This conductor takes up to 50 W from a circuit board to an aerial's radiator, and its shape must help match 1710–4200 MHz. Take the board's hole as the origin, with z = 0 on the metal reflector under the board. The board is 1.6 mm thick and the hole 2.7 mm; the joint is soldered from behind through a 6.5 mm opening in the reflector. The radiator's underside is at z = 41.5, with slots of 5.7 x 0.7 mm at x = -28, y = 0 and ±30. A grounded upright plate, 37 mm high, faces the strap at x = 5.75. Between z = 39.5 and 41.5 the strap passes an opening in a plastic deck, 80 mm wide from x = -31 to -14 and narrowing to 36 mm at x = -3 to 3. Yearly need: 40,000.

A wide band asks for a gradual change from a small pin to a wide radiator, so strap and grounded plate form a horn. Their faces are 5.5 mm apart along the upright stem. Above z = 26 the strap leans 70° from upright and reaches x = -28, where the gap is 33.5 mm.

The pin is 2.3 mm wide and ends 1 mm below the board, inside the reflector's opening. It starts to widen at z = 2.2, which keeps 0.6 mm of air over the board. The stem is 32 mm wide at z = 9 and 16 mm at the bend. The slant then opens to 76 mm, which still passes the 80 mm window.

Three tabs, 5 mm wide and 3 mm high, fit the radiator's slots for soldering.

The strap is 0.5 mm brass C260, cut and bent in a progressive die at a radius of one thickness, then tinned. The 4 mm hole in the slant is the die's pilot.

The model, in CadQuery:

```python
"""Feed strap. A pin for the feed board, a stem, a slant that widens, and three tabs for the radiator"""

import math
import cadquery as cq

DECK = 41.5
BRASS = 0.5
FEED_BEND = 26
FEED_LEAN = 70
FEED_REACH = 28
FEED_PIN = 2.3
FEED_NECK = 16
FEED_W = 76
FEED_TAB_Y = (-30, 0, 30)
FEED_TOP = FEED_BEND + FEED_REACH / math.tan(math.radians(FEED_LEAN))
STEM = [(FEED_PIN / 2, -1), (FEED_PIN / 2, 2.2), (16, 9), (FEED_NECK / 2, FEED_BEND - 1.5)]
SLANT = [(FEED_NECK / 2, 1.5), (FEED_W / 2, 17)]
SLANT_PLANE = cq.Plane(origin=(0, 0, FEED_BEND), xDir=(0, 1, 0), normal=(FEED_TOP - FEED_BEND, 0, FEED_REACH))
TAB_W = 5
TAB_H = 3
TAB_R = 0.8
DIE_PILOT_D = 4
DIE_PILOT_AT = 22


def waste(plane, half):
    """What is cut away on both sides of an outline, symmetric about x = 0."""
    side = [*half, (FEED_W, half[-1][1]), (FEED_W, half[0][1])]
    return (
        cq.Workplane(plane)
        .polyline(side).close()
        .polyline([(-x, y) for x, y in side]).close()
        .extrude(2 * BRASS, both=True)
    )


def bend_edge(x, z):
    """Selects the edge along Y through a corner of the section."""
    return cq.selectors.NearestToPointSelector((x, 0, z))


# The two faces of the strip, each side of its middle line
dx = BRASS / 2
dz = dx * math.tan(math.radians(FEED_LEAN / 2))
front = [(dx, STEM[0][1]), (dx, FEED_BEND + dz), (dx - FEED_REACH, FEED_TOP + dz), (dx - FEED_REACH, DECK)]
back = [(-dx, STEM[0][1]), (-dx, FEED_BEND - dz), (-dx - FEED_REACH, FEED_TOP - dz), (-dx - FEED_REACH, DECK)]

strap = (
    cq.Workplane("XZ")
    .polyline(front + back[::-1]).close()
    .extrude(FEED_W / 2, both=True)
    .edges(bend_edge(*back[1]) + bend_edge(*front[2])).fillet(BRASS)
    .edges(bend_edge(*front[1]) + bend_edge(*back[2])).fillet(2 * BRASS)
)

strap = strap.cut(waste("YZ", [*STEM, (FEED_NECK / 2, FEED_BEND)]))
strap = strap.cut(waste(SLANT_PLANE, [(FEED_NECK / 2, -1), *SLANT]))

pilot = cq.Workplane(SLANT_PLANE).center(0, DIE_PILOT_AT).circle(DIE_PILOT_D / 2).extrude(BRASS, both=True)
strap = strap.cut(pilot)

tabs = (
    cq.Workplane("XY", origin=(-FEED_REACH, 0, DECK))
    .pushPoints([(0, y) for y in FEED_TAB_Y])
    .box(BRASS, TAB_W, TAB_H, centered=(True, True, False))
)
result = strap.union(tabs).edges("|X").edges(">Z").fillet(TAB_R)
```
